Two links of a cable arm each turn on an upright pin in a sheet-steel elbow. This is that pin.

- It passes through the elbow's roof and floor, each 1.21 mm thick with a 3.1 mm hole. Their outer faces are 50.02 mm apart.
- Between them it carries curled knuckles of 3.2 mm bore, which must turn freely.
- Above the roof and below the floor, its ends must stay under 1.6 mm, below the rubber bumpers beside them.
- A snagged cable can pull on the arm with 100 N across the pin.
- It goes in from above, at a bench, and must never work out.
- Needed: 200,000 a year.

Strength is no issue: 100 N shared by two sections of a 3 mm shank gives 50 / 7.1 = 7 MPa. The diameter follows from the holes, and the real question is how to close the lower end.

I cold head the pin from soft C10C with a hollow tail, plate it, and roll the tail over after fitting. The bore is 2.1 mm, so only a thin tube is worked and the shank in the knuckles does not swell. Rolled, the rim is 4.5 mm across and 0.5 mm high, wider than the 3.1 mm hole. It stops 0.1 mm clear of the floor, so the elbow is not squeezed onto the knuckles.

The head is 5 mm across and 1.1 mm high with a rounded edge. Both ends stay below the bumpers.

CAD program (OpenSCAD, mm):

```openscad
// Elbow pin.

$fn = 96;

T = 1.21;
PIN_D = 3;
PIN_HEAD = [1, 1.1];  // rim, height
// semi-tubular ends: the bore and the rolled rim, as shares of the shank
HOLLOW = 0.7;
ROLL = 1.5;
ROLL_H = 0.5;
END_PLAY = 0.1;
HEIGHT = 47;
ROOF_Z = HEIGHT / 2 + 0.3;

// Points of a quarter circle, clockwise from the angle start.
function quarter(centre, radius, start) =
    let (steps = $fn / 4)
    [for (i = [0 : steps])
        let (a = start - 90 * i / steps)
        centre + radius * [cos(a), sin(a)]];

// A semi-tubular pin about the middle of its grip.
module make_pin(d, grip, head = PIN_HEAD) {
    top = grip / 2;
    r = d / 2;
    bore = HOLLOW * d / 2;
    rim = head[0];
    height = head[1];
    seat = -top - END_PLAY;
    end = seat - ROLL_H;
    floor_z = seat + 0.3;

    rotate_extrude()
        polygon(concat(
            [[0, top + height]],
            quarter([r + rim - 0.8, top + height - 0.8], 0.8, 90),
            [
                [r + rim, top],
                [r, top],
                [r, seat],
                [r * ROLL, seat]
            ],
            quarter([r * ROLL - 0.4, end + 0.4], 0.4, 0),
            quarter([bore + 0.4, end + 0.4], 0.4, -90),
            [
                [bore, floor_z],
                [0, floor_z + 0.4]
            ]
        ));
}

make_pin(PIN_D, 2 * (ROOF_Z + T));
```
